- Keeps a belt from running off a ball bearing used as an idler; one sits on each side.
- Bearing: 608, 22 mm outside, 7 wide, 8 bore. The inner ring is 12.5 mm across and stands still; the outer ring turns.
- An M8 bolt clamps guide, bearing and guide together. The stack must be 12 mm long.
- Belt: 6.35 mm wide and 2.28 mm thick over its teeth, running on the outer ring.
- A moving part passes 14 mm from the bolt's axis.
- Six in each printer, 1,200 a year.

The stack leaves (12 − 7) / 2 = 2.5 mm for each guide. If a flat disc of that thickness were clamped on, it would rub on the turning outer ring. So the guide is a 1.5 mm flange with a 12 mm boss standing 1 mm proud. The boss touches only the 12.5 mm inner ring and carries the bolt's clamping force.

Between the two flanges the belt has 9 mm, enough for its 6.35 mm without pinching.

The belt's outside runs at a radius of 11 + 2.28 = 13.28 mm. A flange of 26 mm diameter covers nearly all of that edge and stays 1 mm inside the 14 mm limit.

It is printed solid in ABS, flange down, with an 8.4 mm hole for the bolt. There is no overhang.

CAD program (CadQuery, mm):

```python
"""Belt guide. A flange that keeps the belt on a 608; its boss bears on the inner ring only."""

import cadquery as cq

CLEAR = {3: 3.4, 4: 4.5, 8: 8.4}
GUIDE_D, GUIDE_T, GUIDE_BOSS_D, GUIDE_H = 26, 1.5, 12, 2.5

guide = (
    cq.Workplane("XY")
    .circle(GUIDE_D / 2)
    .extrude(GUIDE_T)
    .union(cq.Workplane("XY").circle(GUIDE_BOSS_D / 2).extrude(GUIDE_H))
    .cut(cq.Workplane("XY").circle(CLEAR[8] / 2).extrude(GUIDE_H))
)

result = guide
```
